The upper eye of a small suspension damper has to hang from a sheet-metal wall, some way off to the side. This pin bridges the distance.

Measure from the wall's inner face. The wall is 1.9 mm thick and has one 5.5 mm hole. The eye's middle lies 20.6 mm from that face, in line with the hole; the eye is 6.6 mm wide and has a 6 mm bore. It swings by a few degrees as the wheel moves. Damper and spring together push with up to 100 N, square to the pin. The damper is fitted to the wall on the bench, and must come off the pin without disturbing the wall. Spray from a wet floor may reach it. Yearly need: 2,000, two to a robot.

A plain 6 mm pin held in 1.9 mm sheet would tilt. Instead the pin has a long head, 12 mm in diameter and 17.1 mm long, whose flat end is pulled against the wall by one M5 screw from the far side. The end is tapped 9 mm deep.

The head's other end is the shoulder for the eye. From there a 5.95 mm journal gives the eye 7.0 mm between shoulder and clip, 0.4 mm more than its width, so it swings freely. An E-clip in a 5 mm groove holds it, and comes off without touching the screw.

The journal's root takes 100 N at 3.5 mm, which is 17 MPa. The wall is the softer member: it sees 100 × 20.6 = 2,060 N mm through the 12 mm face.

Turned from C45 bar, all diameters run true to one another. Zinc plating deals with the spray.

CAD program (build123d, mm):

```python
"""Damper pin. Its long head is screwed to the sheet-metal wall. The shoulder for the eye is z = 0; the wall's inner face lies at z = 17.1."""

from math import radians, tan
from build123d import *

SHEET_14 = 1.9
PITCH = {3: 0.5, 4: 0.7, 5: 0.8, 6: 1, 8: 1.25, 10: 1.5}  # ISO 261 coarse threads
E_CLIP = {10: (8, 16, 1), 6: (5, 11, 0.7)}  # DIN 6799 by shaft: groove, outside, thickness
ARM_X = 117.5
TOP_PIN_D = 6
TOP_PIN_THREAD = 9
COLLAR_PIN_D = 12
PIN_PLAY = 0.05
GUARD_X = 140
EYE_W = 6.6
UP = (Align.CENTER, Align.CENTER, Align.MIN)


def slope(angle):
    return tan(radians(angle))


def turned(*profile):
    """A body of revolution about z from its half section, given as (radius, z)."""
    with BuildPart() as body:
        with BuildSketch(Plane.XZ):
            Polygon(*profile, align=None)
        revolve(axis=Axis.Z)
    return body.part


def tapped_hole(d, depth):
    """A blind thread down from z = 0, with the drilled hole under it."""
    core, drilled = (d - PITCH[d]) / 2, depth + 3 * PITCH[d]
    return turned((0, 0), (0, -drilled - core * slope(20)), (core, -drilled), (core, -depth), (d / 2, -depth), (d / 2, 0))


def make_sleeve(outside, bore, length):
    """A tube that stands on z = 0; it cuts the clip's groove."""
    with BuildPart() as sleeve:
        Cylinder(outside / 2, length, align=UP)
        Hole(bore / 2)
    return sleeve.part


PIN_TAIL = 3.5
EYE_GRIP = EYE_W + 0.4
PIN_COLLAR = GUARD_X - SHEET_14 - ARM_X - EYE_GRIP / 2


def pin_profile(d, grip, head_d, head):
    """From the tip to the top of the head, whose underside is z = 0; without the clip's groove."""
    r, tip = (d - PIN_PLAY) / 2, -grip - PIN_TAIL
    return [(r - 0.8, tip), (r, tip + 0.8), (r, 0), (head_d / 2, 0), (head_d / 2, head)]


def clevis_pin(d, grip, head_d, head):
    groove, _, clip = E_CLIP[d]
    with BuildPart() as pin:
        add(turned((0, -grip - PIN_TAIL), *pin_profile(d, grip, head_d, head), (0, head)))
        add(Pos(0, 0, -grip - clip - 0.05) * make_sleeve(2 * d, groove, clip + 0.05), mode=Mode.SUBTRACT)
    return pin.part


DAMPER_PIN = (TOP_PIN_D, EYE_GRIP, COLLAR_PIN_D, PIN_COLLAR)

with BuildPart() as pin:
    add(clevis_pin(*DAMPER_PIN))
    add(Pos(0, 0, PIN_COLLAR) * tapped_hole(5, TOP_PIN_THREAD), mode=Mode.SUBTRACT)

result = pin.part
```
